A lamp arm pivots on a 12 mm steel pin through its two aluminium cheeks, whose outer faces are 40 mm apart and rounded to 17 mm about the pin. The pin is 42 mm long, so it stands 1 mm proud of each cheek, and has an M4 thread 10 mm deep in each end. Design the piece that closes one end of this pivot. It must also press the cheek inward on a friction washer, with a force that a fitter can set from outside, because that friction steadies the arm. Around the pin there is free room to a radius of 40 mm. Staff wipe the pivot with disinfectant every day and brush past it. Four go into each light, 2,000 a year.

To press the cheek, the cover must rest on the cheek and never on the pin. Its back therefore has a recess 12.2 mm across and 1.3 mm deep over the 1 mm of proud pin. The 0.3 mm left over is what the screw can draw up.

One M4 countersunk screw in the pin's end sets the force. Its 9 mm countersink takes the head flush, so no raised head catches dirt or sleeves. A 12 mm screw reaches 8 mm into the pin.

The disc is 44 mm across, which covers the 34 mm cheek end, and 5 mm thick. Its outer edge is rounded to 3 mm for wiping and for people who brush past. It is turned from 6061 aluminium bar, countersunk and parted, then turned round for the recess, and powder coated.

The part in FreeCAD (millimetres):

```python
"""Base cover."""

import FreeCAD as App
import Part
from FreeCAD import Vector

BASE_COVER_D = 44
COVER_T = 5
COVER_HOLE = 4.5
COVER_SINK = 9
COVER_RECESS = (12.2, 1.3)


d = BASE_COVER_D

recess, depth = COVER_RECESS[0] / 2, COVER_RECESS[1]

cover = Part.makeCylinder(d / 2, COVER_T)
top_edges = [e for e in cover.Edges if e.BoundBox.ZMin > COVER_T / 2]
cover = cover.makeFillet(3, top_edges)

# 90 degree countersink: as deep as the radius shrinks
sink_depth = (COVER_SINK - COVER_HOLE) / 2
hole = Part.makeCylinder(COVER_HOLE / 2, COVER_T)
sink = Part.makeCone(
    COVER_HOLE / 2, COVER_SINK / 2, sink_depth, Vector(0, 0, COVER_T - sink_depth)
)

result = cover.cut(hole).cut(sink).cut(Part.makeCylinder(recess, depth))
result = result.removeSplitter()

Part.show(result)
```
